The wearer of a below-knee prosthesis rolls a soft sleeve onto the limb, and the leg then hangs from it. This one is for a limb of 27 cm girth. At its lower end it holds an aluminium cap: from the cap's underside up, a boss 16 mm across, then an umbrella 46 mm across whose top is at 20 mm, with six 6 mm holes on a 16 mm radius. A knitted cover 0.5 mm thick lies flush in the outside from 1.5 to 250 mm up. The sleeve's underside rests in a dish that rises 1 in 2. It must reach at least 270 mm up in front but stay lower behind the knee. Beside the knee the socket's padded brim reaches about 298 mm up, or 308 mm without the 10 mm spacer that lies in the dish for a short limb; the sleeve must stand out above it, so that the brim rubs no bare skin. The hanging leg pulls with about 25 N plus swing; standing presses the limb down on the cap. Sweat, daily washing, skin contact. 1,500 a year.

Grip without straps comes from stretch. The room inside has a radius of 36.5 mm low down, 229 mm round, so a 27 cm limb stretches it by 18%. Silicone does that every day, is kind to skin and washes clean.

The wall with its cover is 3.5 mm low down, where the socket presses hardest, and thins to about 2.3 mm at the top, so it rolls on easily. Between limb and cap there are 9 mm of silicone, because the cap is hard and the bone ends above it.

The silicone is moulded over the cap and into the cover. It runs through the cap's six holes, so the cap can neither turn nor pull out even if the bond fails. Outside, the lower end is a cone of the dish's slope and rests flat in it. The rim is cut at 20°: about 346 mm high in front and 314 mm behind, so less of it bunches up behind the bent knee.

At the sides the rim is 330 mm high. That is 32 mm above the socket's brim, or 22 mm without the spacer, so the brim rubs on the sleeve and not on bare skin. A rim 273 mm high at the sides would be enough for the front, but it would end 25 mm under the brim, or 35 mm without the spacer, and the brim and the sleeve's edge would chafe the skin beside the knee.

CAD program (build123d, mm):

```python
"""Liner. For a 27 cm limb, drawn unstretched."""

import math
from build123d import *

DISH_TOP = 45
DISH_HOLE = 14
DISH_CONE = [(DISH_HOLE / 2, 34), (29, DISH_TOP)]
LINER_L = 330  # the rim's height at the sides, where it stands out above the socket's brim
LINER_SLANT = 20
LINER_R = (40, 45)
LINER_T = (3.5, 2.3)
CUSHION = 9
COVER_T, COVER_L = 0.5, 250
CAP_D, CAP_BOSS_D, CAP_H, CAP_ANCHORS = 46, 16, 20, (6, 16, 6)  # anchor holes: how many, on what radius, how wide


def sin(angle):
    return math.sin(math.radians(angle))


def cos(angle):
    return math.cos(math.radians(angle))


def slab(x, y, z):
    """A block between two values on each axis."""
    return Solid.make_box(x[1] - x[0], y[1] - y[0], z[1] - z[0], Plane((x[0], y[0], z[0])))


def turned(outline):
    """A round piece about z, from its half section as (radius, z)."""
    with BuildPart() as piece:
        with BuildSketch(Plane.XZ):
            with BuildLine():
                Polyline(*outline, close=True)
            make_face()
        revolve(axis=Axis.Z)
    return piece.part


def on_dish(radius):
    (r0, z0), (r1, z1) = DISH_CONE
    return z0 + (radius - r0) * (z1 - z0) / (r1 - r0)


CAP_OUTSIDE = [(CAP_BOSS_D / 2, 0), (CAP_BOSS_D / 2, CAP_H - 8), (CAP_D / 2, CAP_H - 3), (CAP_D / 2, CAP_H - 1), (CAP_D / 2 - 1, CAP_H)]


def anchor_holes():
    count, radius, d = CAP_ANCHORS
    return [Solid.make_cylinder(d / 2, CAP_H + 1, Plane(place.position)) for place in PolarLocations(radius, count).local_locations]


def liner_form(inside=False, under=0):
    """The liner's outside, or so much under it; or the room for the limb."""
    low, high = (radius - wall * inside for radius, wall in zip(LINER_R, LINER_T))
    floor, cone, rise, top = CAP_H + CUSHION, DISH_CONE[1][0], on_dish(1) - on_dish(0), LINER_L + 20
    with BuildPart() as form:
        with BuildSketch(Plane.XZ):
            with BuildLine():
                if inside:
                    end = Spline((0, floor), (25, floor + 4.5), (low, 54), tangents=((1, 0), (high - low, top - 54)))
                else:
                    tip = Polyline((0, 0), (CAP_BOSS_D / 2, 0), (cone, (cone - CAP_BOSS_D / 2) * rise))
                    knuckle = JernArc(tip @ 1, tip % 1, 12, 48)
                    end = TangentArc(knuckle @ 1, (low, 50), tangent=knuckle % 1)
                Polyline(end @ 1, (high, top), (-5, top), (-5, floor * inside), (0, floor * inside))
            make_face()
            if under:
                offset(amount=-under, kind=Kind.INTERSECTION)
            split(bisect_by=Plane.YZ)
        revolve(axis=Axis.Z)
    return form.part


LINER_RIM = Plane((0, 0, LINER_L), z_dir=(sin(LINER_SLANT), 0, cos(LINER_SLANT)))


def make_liner_cover():
    """A knit that stretches round the limb but not along it, so the leg doesn't piston; the silicone is moulded into it."""
    with BuildPart() as cover:
        add(liner_form())
        add(liner_form(under=COVER_T), mode=Mode.SUBTRACT)
        add(slab((-60, 60), (-60, 60), (1.5, COVER_L)), mode=Mode.INTERSECT)
    return cover.part


with BuildPart() as liner:
    add(liner_form())
    split(bisect_by=LINER_RIM, keep=Keep.BOTTOM)
    add(make_liner_cover(), mode=Mode.SUBTRACT)
    add([liner_form(True), turned([(0, 0), *CAP_OUTSIDE, (0, CAP_H)]).cut(*anchor_holes())], mode=Mode.SUBTRACT)

result = liner.part
```
